This block holds the far end of a ball screw that drives a carriage, and stops the carriage if it overruns, with up to 1,074 N. The screw's axis lies 36 mm above a flat bed and carries a bearing 26 mm across and 8 wide, already fitted, whose outer ring must be free to slide as the screw grows; from the axis and the block's near face, the bed has 6.6 mm holes at x = ±22, z = 8 and 32, and two 5 mm pins, pressed in last from below until 6 mm proud, at x = ±22, z = 20: a round one at x = -22 and a diamond pin, relieved along x, at x = 22. Two rubber bumpers, 20 mm across with M6 studs, face the carriage's nut block 33 mm above the axis, the carriage itself passes over at 84.5 mm above the bed with its legs at x = ±36, and 60 blocks are built a year.

The carriage passes close, so the block is 60 mm wide and 81 high: 6 mm clear of each leg and 3.5 under the base. It is milled from 6061, with its foot holes made in a jig.

The 26 mm H7 bore runs through all 40 mm. The block slides on over the fitted bearing, which comes to rest at the far end, so the 0.5 mm lead-in is at the near mouth. With no shoulder in the bore, the outer ring can float.

The bumpers screw into the near face at x = ±12. They push 69 mm above the bed, so a full-force stop tips the block with 74 N·m. The two front foot screws then pull about 1.1 kN each, in M6 threads 13 mm deep. Two reamed 5 mm holes take the pins and set the bore in line with the screw.

The part in FreeCAD (millimetres):

```python
"""Tail block."""

import FreeCAD as App
import Part
from FreeCAD import Vector

UP = Vector(0, 0, 1)
BACK = Vector(0, 1, 0)


def grid(xs, ys, zs):
    """All points with these coordinates; each is a number or several."""
    xs, ys, zs = ([v] if isinstance(v, (int, float)) else v for v in (xs, ys, zs))
    return [Vector(x, y, z) for x in xs for y in ys for z in zs]


def pair(half, middle=0):
    return (middle - half, middle + half)


PITCH = {3: 0.5, 4: 0.7, 5: 0.8, 6: 1, 8: 1.25, 10: 1.5, 16: 2}
DRILL_POINT = 0.3  # height of a 118 degree point over its diameter
LEAD_IN = 0.5
DOWEL = 5
AXIS_H = 36
TAIL_BEARING = (10, 26, 8)
BUMPER, BUMPER_AT, BUMPER_TOP = (20, 30, 6), (pair(12), 33), 45  # they meet the carriage's nut block end on
TAIL_W, TAIL_L, TAIL_FEET, TAIL_DOWELS = 60, 40, (pair(22), (8, 32)), (pair(22), 20)


def turned(*points):
    """A body of revolution about z through (diameter, z) points."""
    profile = [Vector(d / 2, 0, z) for d, z in points]
    face = Part.Face(Part.makePolygon(profile + profile[:1]))
    return face.revolve(Vector(0, 0, 0), UP, 360)


def sink(part, section, way, spots):
    """Cuts a round hole of that section, (diameter, depth) points from its mouth, at each spot."""
    hole = turned((0, 0), *section, *([(0, section[-1][1])] if section[-1][0] else []))
    turn = App.Rotation(UP, way)
    for spot in spots:
        part = part.cut(hole.transformed(App.Placement(spot, turn).toMatrix()))
    return part


def tap(part, m, depth, way, spots):
    """A blind thread at its major diameter; under it the tap drill goes three pitches further."""
    core, deep = round(m - PITCH[m], 1), depth + 3 * PITCH[m]
    return sink(part, [(m, 0), (m, depth), (core, depth), (core, deep), (0, deep + DRILL_POINT * core)], way, spots)


def ream(part, d, depth, way, spots):
    """A blind H7 hole for a dowel, bush or needle."""
    core, deep = d - 0.2, depth + 1
    return sink(part, [(d, 0), (d, depth), (core, depth), (core, deep), (0, deep + DRILL_POINT * core)], way, spots)


def bore(part, d, depth, way, spots):
    """A wide round hole with a flat floor; it is an H7 seat and has a lead-in."""
    return sink(part, [(d + 2 * LEAD_IN, 0), (d, LEAD_IN), (d, depth)], way, spots)


def make_tail_block():
    """It slides over the bearing, which comes to lie at its far end; the lead-in and the bumpers are at the near one."""
    part = Part.makeBox(TAIL_W, BUMPER_TOP + AXIS_H, TAIL_L, Vector(-TAIL_W / 2, -AXIS_H, 0))
    part = part.makeFillet(2, [e for e in part.Edges if abs(e.CenterOfMass.z - TAIL_L / 2) < 1e-6])
    part = bore(part, TAIL_BEARING[1], TAIL_L, UP, [Vector(0, 0, 0)])
    part = tap(part, BUMPER[2], 11, UP, grid(*BUMPER_AT, 0))
    part = tap(part, 6, 13, BACK, grid(TAIL_FEET[0], -AXIS_H, TAIL_FEET[1]))
    part = ream(part, DOWEL, 7, BACK, grid(TAIL_DOWELS[0], -AXIS_H, TAIL_DOWELS[1]))
    return part


result = make_tail_block()
Part.show(result)
```
